Subject: packing above the magnets.

A magnet unit hangs under the crawler's deck. Between the unit's flat top, 26 x 56 mm, and the thin shims under the deck there are 5 mm to fill. The shims are drawn out towards the crawler's middle as the tread wears, so they need a flat face to slide on.

Take the centre of the unit's top as datum, x towards the crawler's middle. Two M3 screws pass down from the deck at x 5, y ±14 and thread into the unit. The unit is pulled down with up to 110 N. Outboard there is free room to x -20. Sea water, 0 to 40 °C. We use 240 a year, and every gram on the crawler has to be held on a wall.

A flat plate of constant thickness is all this needs, so it is laser-cut from 5 mm 6061-T6 plate. The sheet gives both faces and the height without milling, which suits 240 simple pieces a year. The two 3.4 mm screw holes are drilled in a jig.

The plate is 56 mm long and 30.5 mm wide: it covers the unit's top and extends 4.5 mm past it outboard. Its inboard edge is flush with the unit, so nothing stands in the way of a shim being drawn out.

A window of 18.5 x 16 mm in the middle saves about 4 g. It stays 4.3 mm away from the screw holes, where the clamping force passes through. The 110 N hangs on the screws; the plate itself is only squeezed. It is anodised against sea water.

The model, in build123d:

```python
"""Magnet mount."""

import math
from build123d import *

CLEAR = {1.6: 1.8, 2: 2.4, 2.5: 2.9, 3: 3.4, 4: 4.5, 6: 6.6}  # ISO 273
POINT = math.tan(math.radians(20))  # 140 degree drill point
CASE_W = 26
CASE_L = 56
MOUNT_T = 5
MOUNT_LIP = 4.5
MOUNT_SCREWS = [(5, -14), (5, 14)]  # M3 from the deck, set inboard, where a key reaches them from above
DOWN = (Align.CENTER, Align.CENTER, Align.MAX)
CUT = Mode.SUBTRACT


def top(z):
    return Plane.XY.offset(z)


def seats(plane, spots, sink=0):
    return [Location(plane) * Pos(x, y, -sink) for x, y in spots]


def bores(plane, spots, d, depth, lead=0, point=False):
    with Locations(*seats(plane, spots)):
        Cylinder(d / 2, depth, align=DOWN, mode=CUT)
        if lead:
            Cone(d / 2, d / 2 + lead, lead, align=DOWN, mode=CUT)
    if point:
        with Locations(*seats(plane, spots, depth)):
            Cone(0, d / 2, POINT * d / 2, align=DOWN, mode=CUT)


def pocket(plane, sketch, depth):
    extrude(plane * sketch, depth, dir=-plane.z_dir, mode=CUT)


def oblong(xs, half, r):
    with BuildSketch() as shape:
        with Locations((sum(xs) / 2, 0)):
            RectangleRounded(xs[1] - xs[0], 2 * half, r)
    return shape.sketch


def mount_plate(thickness):
    extrude(oblong((-CASE_W / 2 - MOUNT_LIP, CASE_W / 2), CASE_L / 2, 1), thickness)
    pocket(top(thickness), oblong((-11.5, 7), 8, 3), thickness)


with BuildPart() as mount:
    mount_plate(MOUNT_T)
    bores(top(MOUNT_T), MOUNT_SCREWS, CLEAR[3], MOUNT_T)

result = mount.part
```
